The operator of a palletizing robot works at a sloping desk on top of its cabinet. This part is the desk's surface together with the level top behind it.

Measure from the knee between the two, on the centreline.

- The wall below is 440 mm wide. Its top edge falls at 25° for 665 mm of horizontal run to the front, with 55 mm corners in plan, and is level for 155 mm behind the knee. There the top of the column's cover goes on at the same height.
- Down the slope: a loudspeaker's outlet, 365 mm long, at 101 mm, with M5 screws at (±175, 220); a screen body of 327 × 249 mm centred at 473.
- A thick frame lies on top. Its four M5 studs come through on 352 × 226 mm round the screen's centre. It carries five 22 mm buttons, 59 mm apart, at 653 mm; their 29 mm nuts sit against its underside.
- Behind the knee: two M5 pillars at (±60, 125) and a cable grommet for a 20 mm hole at 78 mm.
- 12 a year.

Slope and level top are one piece of 1.5 mm DC01, laser-cut and bent 25° at the knee, so there is no joint at the knee to let liquid in. The back edge still butts against the column's cover, in a joint that faces up on the level; it needs a bead of sealant along its whole length at assembly. All openings are cut in the flat.

The buttons belong to the thick frame, so the desk doesn't grip them. One opening of 295 × 42 mm clears all five nuts, and frame and buttons go on as a finished unit. A 33 mm bridge remains between it and the screen's opening.

The screen's opening is 330 × 252 mm, 1.5 mm clear of the body on each side, and the frame covers that gap. The loudspeaker speaks through a slot 10 mm high. Stud and screw holes are 5.5 mm.

The wall's 55 mm corner, cut by the slope, becomes an ellipse of 55 by 61 mm. A plain 57 mm radius on the desk lies between the two.

The part in CadQuery (millimetres):

```python
"""Console desk, drawn upside down: its upper face is at z = 0, the slope lies flat from the knee's bend toward -y, and the level top is bent up."""

from math import cos, radians, sin, tan
import cadquery as cq

CLEAR = {3: 3.4, 4: 4.5, 5: 5.5, 6: 6.6, 8: 9, 10: 11, 12: 13.5, 14: 15.5, 16: 17.5}
SHEET, BEND_R = 1.5, 1.5
CAB_HALF = 220
CAB_FRONT = -965
CAB_BACK = -145
CAB_R = 55
DESK_KNEE = -300
DESK_ANGLE = 25
SLOT_AT, SLOT_SIZE, SPEAKER_SCREWS = 101, (365, 10), (175, 220)
SCREEN_AT = 473
SCREEN_SIZE = (328, 250)
SCREEN_STUDS = (352, 226)
BUTTON_AT, BUTTON_PITCH = 653, 59
BOX_Y = -222
BOX_PILLARS = (120, -175)
BOX_WAY = 20

KNEE_TANGENT = BEND_R * tan(radians(DESK_ANGLE / 2))
DESK_L = (DESK_KNEE - CAB_FRONT) / cos(radians(DESK_ANGLE)) - KNEE_TANGENT


def opening(width, height, radius, y):
    """A window with rounded corners, centred at y on the slope."""
    return (
        cq.Workplane("XY", origin=(0, y, 0))
        .rect(width, height)
        .extrude(SHEET)
        .edges("|Z")
        .fillet(radius)
    )


def screen_studs():
    return (
        cq.Workplane("XY", origin=(0, -SCREEN_AT, 0))
        .rarray(*SCREEN_STUDS, 2, 2)
        .circle(CLEAR[5] / 2)
        .extrude(SHEET)
    )


def speaker_screws():
    return (
        cq.Workplane("XY")
        .pushPoints([(s * SPEAKER_SCREWS[0], -SPEAKER_SCREWS[1]) for s in (-1, 1)])
        .circle(CLEAR[5] / 2)
        .extrude(SHEET)
    )


def desk_blank():
    slot = cq.Workplane("XY", origin=(0, -SLOT_AT, 0)).slot2D(*SLOT_SIZE).extrude(SHEET)
    return (
        cq.Workplane("XY", origin=(0, -DESK_L / 2, 0))
        .rect(2 * CAB_HALF, DESK_L)
        .extrude(SHEET)
        .edges("|Z and <Y")
        .fillet(CAB_R + 2)
        .cut(slot)
        .cut(opening(SCREEN_SIZE[0] + 2, SCREEN_SIZE[1] + 2, 3, -SCREEN_AT))
        .cut(opening(5 * BUTTON_PITCH, 42, 10, -BUTTON_AT))
        .cut(screen_studs())
        .cut(speaker_screws())
    )


def desk_flange():
    """The level top with its bend, its section drawn in y and z."""
    length = CAB_BACK - DESK_KNEE - KNEE_TANGENT
    s, c = sin(radians(DESK_ANGLE)), cos(radians(DESK_ANGLE))

    def on_bend(radius, angle):
        return radius * sin(radians(angle)), SHEET + BEND_R - radius * cos(radians(angle))

    inner, outer = on_bend(BEND_R, DESK_ANGLE), on_bend(BEND_R + SHEET, DESK_ANGLE)
    flange = (
        cq.Workplane("YZ", origin=(-CAB_HALF, 0, 0))
        .moveTo(0, 0)
        .threePointArc(on_bend(BEND_R + SHEET, DESK_ANGLE / 2), outer)
        .lineTo(outer[0] + c * length, outer[1] + s * length)
        .lineTo(inner[0] + c * length, inner[1] + s * length)
        .lineTo(*inner)
        .threePointArc(on_bend(BEND_R, DESK_ANGLE / 2), (0, SHEET))
        .close()
        .extrude(2 * CAB_HALF)
    )

    top = cq.Plane(origin=(0, *outer), xDir=(1, 0, 0), normal=(0, -s, c))
    pillars = [(side * BOX_PILLARS[0] / 2, BOX_PILLARS[1] - DESK_KNEE - KNEE_TANGENT) for side in (-1, 1)]
    screws = cq.Workplane(top).pushPoints(pillars).circle(CLEAR[5] / 2).extrude(SHEET)
    way = cq.Workplane(top).moveTo(0, BOX_Y - DESK_KNEE - KNEE_TANGENT).circle(BOX_WAY / 2).extrude(SHEET)
    return flange.cut(screws).cut(way)


result = desk_blank().union(desk_flange())
```
